Design the hub that carries a 200 × 50 mm foam-filled tyre on a robot vehicle's gearmotor. All distances run outward from the shaft's shoulder.

The shaft is 20 mm across and 22.5 mm long, with a 6 mm parallel key that stands 2.5 mm out over 20.5 mm of length. An M8 screw with a 24 mm washer goes into its end.

The tyre's beads sit on a 100 mm diameter between 3 and 37 mm, and need a flange of 116 mm on each side. The outer flange is a separate flat ring, held by six M5 screws on an 82 mm circle, which squeezes the beads. The inner one is yours. The screw heads on the motor's mounting plate end 4 mm inside the shoulder.

Peak torque is 36 N m either way, and the wheel bears up to about 240 N. Indoor floors; 60 a year.

The tyre can only go on from one side, so the hub has a fixed inner flange, 3 mm thick, and an open outer end for the ring. Everything but the keyway and threads is round. I turn it from a 6061 slug and broach the keyway.

The torque puts 36 / 0.010 = 3,600 N on the key. Over 20.5 × 2.5 mm that is 70 MPa, well within 6061-T6, so no steel insert is needed.

The web round the shaft is 23 mm long, half a millimetre more than the shaft. The end washer therefore clamps the hub against the shoulder and not the shaft's own end. Outside the web a recess 66 mm across and 14 mm deep takes the washer and the M8 head, 10 mm together, so nothing stands out of the wheel. It leaves a 17 mm rim, thick enough for six M5 threads 11 mm deep.

CAD program (FreeCAD, mm):

```python
"""Wheel hub."""

import FreeCAD as App
import Part
from FreeCAD import Vector
from math import cos, radians, sin, tan

LEAD_IN = 0.5
WHEEL = dict(rim=50, bead=(168, 202), flange=58, bolt_r=41, web=(165, 188), shaft=20, key=6)  # split rim for a 200 x 50 tyre
UP, DOWN = Vector(0, 0, 1), Vector(0, 0, -1)
PITCH = {5: 0.8}


def polar(r, angle, z=0):
    return Vector(r * cos(radians(angle)), r * sin(radians(angle)), z)


def spaced(count, start=0):
    return [start + 360 * k / count for k in range(count)]


def tapped(at, m, thread):
    """A hole down from a point, with its drill point and thread (plain, at the major diameter)."""
    pitch = PITCH[m]
    r = round(m - pitch + 0.001, 1) / 2
    depth = thread + 2 * pitch
    major = Part.makeCylinder(m / 2, thread + 0.02, at + UP * 0.02, DOWN)
    core = Part.makeCylinder(r, depth, at, DOWN)
    tip = Part.makeCone(r, 0, r * tan(radians(31)), at + DOWN * depth, DOWN)
    return major.multiFuse([core, tip]).removeSplitter()


def contour(*points):
    """A closed outline in the XZ plane; a third number at a corner chamfers it."""
    corners = []
    for before, p, after in zip(points[-1:] + points[:-1], points, points[1:] + points[:1]):
        here = Vector(p[0], 0, p[1])
        if len(p) > 2:
            for q in (before, after):
                way = Vector(q[0], 0, q[1]) - here
                way.normalize()
                corners.append(here + way * p[2])
        else:
            corners.append(here)
    return Part.Face(Part.makePolygon(corners + corners[:1]))


def hub_section():
    (b0, b1), (w0, w1) = WHEEL["bead"], WHEEL["web"]
    r, bore, flange_r = WHEEL["rim"], WHEEL["shaft"] / 2 + 0.01, WHEEL["flange"]
    return contour((bore, w0, LEAD_IN), (flange_r, w0, LEAD_IN), (flange_r, b0, 1), (r, b0),
                   (r, b1, 1), (r - 17, b1, 1), (r - 17, w1), (bore, w1, LEAD_IN))


def hub_threads():
    return [tapped(polar(WHEEL["bolt_r"], a, WHEEL["bead"][1]), 5, 11) for a in spaced(6)]


def make_wheel_hub():
    """Seat and inner flange for the tyre's beads; keyway for a 6 x 6 key to DIN 6885. z runs outward from the robot's middle; the shaft's shoulder is at z = 165."""
    piece = hub_section().revolve(Vector(0, 0, 0), UP, 360)
    w0, w1 = WHEEL["web"]
    keyway = Part.makeBox(WHEEL["shaft"] / 2 + 2.8, WHEEL["key"], w1 - w0, Vector(0, -WHEEL["key"] / 2, w0))
    return piece.cut([keyway] + hub_threads()).removeSplitter()


result = make_wheel_hub()
Part.show(result)
```
